This housing is the cylinder and frame of a small air gripper with two swinging fingers. 20,000 a year, dry indoor use.

Depths are from the rear face, offsets from the bore axis, in mm.
- Piston bore 16, to depth 27; 0.7 MPa.
- Ahead of it: bush 10 × 6 ending at 31.5, rod seal 9 × 2, rod 6 with an 8.5 head reaching back to 34.9.
- Rear: centring recess 17 H9, 1.5 deep; then circlip 17 × 1 and a 16.9 cap.
- Finger pins 3.47 at depth 42, 12.5 either side, 170 N each; fingers 8.94 high.
- One narrow side: two M5 ports; speed valve M5 × 0.5 at depth 7.2, 6.5 up.
- M4 threads: broad faces, depth 24.5, 12.5 either side; other narrow side, depth 30, 8 up and down; rear, diagonal, 13 across and 7.75 up or down.
- Lengthwise seat for a 4 mm T-slot switch.
- Within 52 × 38 × 26.

The switch seat is an undercut groove that runs lengthwise, so I extrude the section in 6063-T6 and saw it to 46.5 mm. The die gives a T-groove in each side and a shallow band on each broad face. Everything else is milled and drilled, then anodised, which also gives the piston a hard bore.

The section is 34.5 × 23.5 mm. Between bore and groove 1.9 mm remains, and 0.7 × 8 / 1.9 = 3 MPa of hoop stress is little.

All diameters from recess to rod seal are on one axis and, but for the circlip's groove, step down from the rear, so they can be cut from there. A cone 1.4 mm long joins the 17 mm recess to the bore, so that seals enter it without meeting an edge. Farther in, at depth 7.2, the piston's seal must cross the speed valve's 1.2 mm feed hole. The hole meets the bore aslant, and a sharp rim would have an edge of 42° on one side, which can cut the seal. So the rim is rounded to a radius of 0.2 mm, and cleared of burrs before the body is anodised.

A 9 mm slot across the front leaves cheeks 7.25 mm thick, which hold each finger pin at both ends. A counterbore in its floor takes the rod's head. The ports lie above and below the side groove and leave it whole.

The model, in CadQuery:

```python
"""Body. Origin on the bore's axis, in the rear face."""

import math
import cadquery as cq

SIDES = (-1, 1)
PITCH = {2: 0.4, 2.5: 0.45, 3: 0.5, 4: 0.7, 5: 0.8}
DRILL_POINT = 140
MOUTH = 0.3  # chamfer at the mouth of a hole
EDGE = 0.2  # broken edge
LEAD_IN = 0.2
BODY_L, BODY_W, BODY_H = 46.5, 34.5, 23.5
CORNER = 0.6
BAND_W, BAND_FLOOR_W, BAND_DEEP = 16.8, 16, 0.3
GROOVE_FLOOR, GROOVE_H = 9.9, 4.2  # T-slot for a 4 mm cylinder switch
LIP_IN, LIP_OUT, LIP_FOOT = 13.5, 14.6, 14.9
NECK_H, GROOVE_MOUTH_H, GROOVE_R = 3.2, 4.7, 0.2
SLOT_FLOOR, SLOT_H, SLOT_EDGE = 36, 9, 0.4
MOUNT_D, MOUNT_DEEP = 4, 8
FACE_MOUNT_DEPTH, FACE_MOUNT_Y = 24.5, 12.5
SIDE_MOUNT_DEPTH, SIDE_MOUNT_Z = 30, 8
REAR_MOUNT_Y, REAR_MOUNT_Z = 13, 7.75
MOUNT_DRILL_DEEP = 10
PIVOT_DEPTH = 42
PIVOT_Y = 12.5
PIVOT_D = 3.5
SET_SCREW_D = 2.5
SET_SCREW_Z = 8.6
RECESS_D, RECESS_DEEP, RECESS_EDGE = 17, 1.5, 0.7  # centring recess 17 H9
CIRCLIP_GROOVE_D = 17.8
CIRCLIP_GROOVE_W = 1.1
CONE_AT, CONE_L = 3, 1.4  # a 20 degree cone from the full recess leads the seals into the bore, and is the cap's seat
BORE, BORE_FLOOR = 16, 27
BUSH_D = 10
BUSH_FLOOR = 31.5
ROD_SEAL_D = 9
ROD_SEAL_FLOOR = 33.7
ROD_HOLE_D, HEAD_ROOM_D, HEAD_ROOM_FLOOR = 6.3, 8.9, 34.5  # the rod's head sinks into the slot's floor
PORT_D, PORT_THREAD, PORT_DEEP, PORT_Z = 5, 6, 7.5, 6.8
OPEN_PORT_DEPTH, CLOSE_PORT_DEPTH = 18, 30
FEED_D, FEED_DEEP = 1.2, 13.8
FEED_RIM_R = 0.2  # the piston's seal crosses this rim on its way in
CLOSE_FEED_D, CLOSE_FEED_DEPTH, CLOSE_FEED_SLANT, CLOSE_FEED_L = 1.5, 28.8, 17, 7.8  # from the port's drill point back into the bore's front corner
PASSAGE_D = 1.45
PASSAGE_Y = 12.5
PASSAGE_Z = 6.5
PASSAGE_DEEP = 16.6
NEEDLE_DEPTH = 7.2
GLAND_D = 5
GLAND_PITCH = 0.5
GLAND_THREAD, SEAT_DEEP, GLAND_RING_D = 8.4, 9.2, 5.55  # its room in the body
RELIEF_W = 1


def turned(points):
    """The solid that an outline of (diameter, z) points sweeps about z."""
    return (cq.Workplane("XZ").polyline([(d / 2, z) for d, z in points]).close()
            .revolve(360, (0, 0, 0), (0, 1, 0)))


def point_length(d):
    return d / 2 / math.tan(math.radians(DRILL_POINT / 2))


def tapped_hole(d, thread, drilled, pitch=None, flat=False, mouth=MOUTH):
    """The room of a blind tapped hole that runs from z = 0 down."""
    core = d - (pitch or PITCH[d])
    tip = drilled + (0 if flat else point_length(core))
    return turned([(0, 0), (d + 2 * mouth, 0), (d, -mouth), (d, -thread), (core, -thread), (core, -drilled), (0, -tip)])


def body_profile():
    """The extrusion's section: sunk bands on the broad faces, a switch groove in each side."""
    side, top = BODY_W / 2, BODY_H / 2
    quarter = (
        cq.Workplane("YZ")
        .polyline([
            (0, 0), (GROOVE_FLOOR, 0), (GROOVE_FLOOR, GROOVE_H / 2), (LIP_IN, GROOVE_H / 2), (LIP_IN, NECK_H / 2),
            (LIP_OUT, NECK_H / 2), (LIP_FOOT, GROOVE_MOUTH_H / 2), (side, GROOVE_MOUTH_H / 2), (side, top - CORNER),
            (side - CORNER, top), (BAND_W / 2, top), (BAND_FLOOR_W / 2, top - BAND_DEEP), (0, top - BAND_DEEP)])
        .close()
        .extrude(-BODY_L)
        .edges("|X").filter(lambda e: NECK_H / 4 < e.Center().z < GROOVE_MOUTH_H)
        .fillet(GROOVE_R)
    )
    return quarter.mirror("XZ", union=True).mirror("XY", union=True)


def side_face(side, depth, z):
    """A place on the near (-1) or far (1) side of the body, with its z pointing out."""
    return cq.Plane((-depth, side * BODY_W / 2, z), (1, 0, 0), (0, side, 0))


def rear_face(y, z):
    return cq.Plane((0, y, z), (0, 0, -1), (1, 0, 0))


def close_feed():
    """Where the rod chamber's feed hole starts, on the floor of the closing port, with z along the hole."""
    slant = math.radians(CLOSE_FEED_SLANT)
    return cq.Plane((-CLOSE_FEED_DEPTH, BODY_W / 2 - PORT_DEEP, -PORT_Z), (0, 0, 1), (math.sin(slant), -math.cos(slant), 0))


groove_end = RECESS_DEEP + CIRCLIP_GROOVE_W
cylinder = turned([
    (0, 0), (RECESS_D + 2 * RECESS_EDGE, 0), (RECESS_D, RECESS_EDGE), (RECESS_D, RECESS_DEEP),
    (CIRCLIP_GROOVE_D, RECESS_DEEP), (CIRCLIP_GROOVE_D, groove_end), (RECESS_D, groove_end), (RECESS_D, CONE_AT),
    (BORE, CONE_AT + CONE_L), (BORE, BORE_FLOOR),
    (BUSH_D + 2 * MOUTH, BORE_FLOOR), (BUSH_D, BORE_FLOOR + MOUTH), (BUSH_D, BUSH_FLOOR),
    (ROD_SEAL_D + 2 * MOUTH, BUSH_FLOOR), (ROD_SEAL_D, BUSH_FLOOR + MOUTH), (ROD_SEAL_D, ROD_SEAL_FLOOR),
    (ROD_HOLE_D, ROD_SEAL_FLOOR), (ROD_HOLE_D, HEAD_ROOM_FLOOR - MOUTH), (ROD_HOLE_D + 2 * MOUTH, HEAD_ROOM_FLOOR),
    (HEAD_ROOM_D, HEAD_ROOM_FLOOR), (HEAD_ROOM_D, SLOT_FLOOR), (0, SLOT_FLOOR)])
mount = tapped_hole(MOUNT_D, MOUNT_DEEP, MOUNT_DRILL_DEEP)
port = tapped_hole(PORT_D, PORT_THREAD, PORT_DEEP, mouth=EDGE)
needle_room = tapped_hole(GLAND_D, GLAND_THREAD, SEAT_DEEP, GLAND_PITCH, flat=True, mouth=EDGE)

# Cut length with broken end edges, and the extruded section
body = (
    cq.Workplane("YZ")
    .rect(BODY_W, BODY_H)
    .extrude(-BODY_L)
    .edges("|X").chamfer(CORNER)
    .faces("<X or >X").edges().chamfer(EDGE)
    .intersect(body_profile())
)

# Finger slot, chamfered at the sides and at the front
slot_side, slot_top = BODY_W / 2, SLOT_H / 2
slot = (
    cq.Workplane("YZ", origin=(-SLOT_FLOOR, 0, 0))
    .polyline([
        (slot_side, slot_top + SLOT_EDGE), (slot_side - SLOT_EDGE, slot_top),
        (-slot_side + SLOT_EDGE, slot_top), (-slot_side, slot_top + SLOT_EDGE),
        (-slot_side, -slot_top - SLOT_EDGE), (-slot_side + SLOT_EDGE, -slot_top),
        (slot_side - SLOT_EDGE, -slot_top), (slot_side, -slot_top - SLOT_EDGE)])
    .close()
    .extrude(-(BODY_L - SLOT_FLOOR))
)
body = body.cut(slot)
slot_chamfer = (
    cq.Workplane("XY")
    .box(MOUTH * math.sqrt(2), BODY_W, MOUTH * math.sqrt(2))
    .rotate((0, 0, 0), (0, 1, 0), 45)
)
for side in SIDES:
    body = body.cut(slot_chamfer.translate((-BODY_L, 0, side * SLOT_H / 2)))
body = body.cut(cylinder.rotate((0, 0, 0), (0, 1, 0), -90))

# Pivot holes and M4 threads, from both broad faces; the threads end 8 deep, their core drilling runs on into the switch grooves
for side in SIDES:
    face = cq.Workplane(cq.Plane((0, 0, side * BODY_H / 2), (1, 0, 0), (0, 0, side)))
    pivots = [(-PIVOT_DEPTH, y * PIVOT_Y) for y in SIDES]
    mounts = [(-FACE_MOUNT_DEPTH, y * FACE_MOUNT_Y) for y in SIDES]
    body = (
        body
        .copyWorkplane(face).pushPoints(pivots).cskHole(PIVOT_D, PIVOT_D + 2 * EDGE, 90, BODY_H / 2)
        .copyWorkplane(face).pushPoints(mounts).hole(MOUNT_D - PITCH[MOUNT_D], BODY_H / 2)
        .copyWorkplane(face).pushPoints(mounts).cskHole(MOUNT_D, MOUNT_D + 2 * MOUTH, 90, MOUNT_DEEP)
    )
for side in SIDES:
    body = (
        body.copyWorkplane(cq.Workplane(side_face(side, PIVOT_DEPTH, SET_SCREW_Z)))
        .cskHole(SET_SCREW_D, SET_SCREW_D + EDGE, 90, BODY_W / 2 - PIVOT_Y)
    )
for side in SIDES:
    for place in (side_face(-1, SIDE_MOUNT_DEPTH, side * SIDE_MOUNT_Z), rear_face(side * REAR_MOUNT_Y, -side * REAR_MOUNT_Z)):
        body = body.cut(mount.val().moved(place.location))

# Ports, needle room and the feed holes to the two chambers
for place in (side_face(1, OPEN_PORT_DEPTH, PORT_Z), side_face(1, CLOSE_PORT_DEPTH, -PORT_Z)):
    body = body.cut(port.val().moved(place.location))
needle = side_face(1, NEEDLE_DEPTH, PASSAGE_Z)
body = (
    body.cut(needle_room.val().moved(needle.location))
    .copyWorkplane(cq.Workplane(needle)).cskHole(GLAND_RING_D, GLAND_RING_D + 2 * LEAD_IN, 60, RELIEF_W)
    .copyWorkplane(cq.Workplane(needle)).hole(FEED_D, FEED_DEEP)
)
body = body.cut(cq.Workplane(close_feed()).circle(CLOSE_FEED_D / 2).extrude(CLOSE_FEED_L))

# Drilling from the rear face through the needle room to the opening port; a 1/16 inch ball, pressed in at the rear, shuts it
body = (
    body.copyWorkplane(cq.Workplane(rear_face(PASSAGE_Y, PASSAGE_Z)))
    .cskHole(PASSAGE_D, PASSAGE_D + 2 * EDGE, 90, PASSAGE_DEEP)
)

# Rounded rim where the needle's feed hole opens into the bore; of all edges it lies nearest to the end of that drilling
body = body.edges(
    cq.selectors.NearestToPointSelector((-NEEDLE_DEPTH, BODY_W / 2 - FEED_DEEP, PASSAGE_Z))
).fillet(FEED_RIM_R)

result = body
```
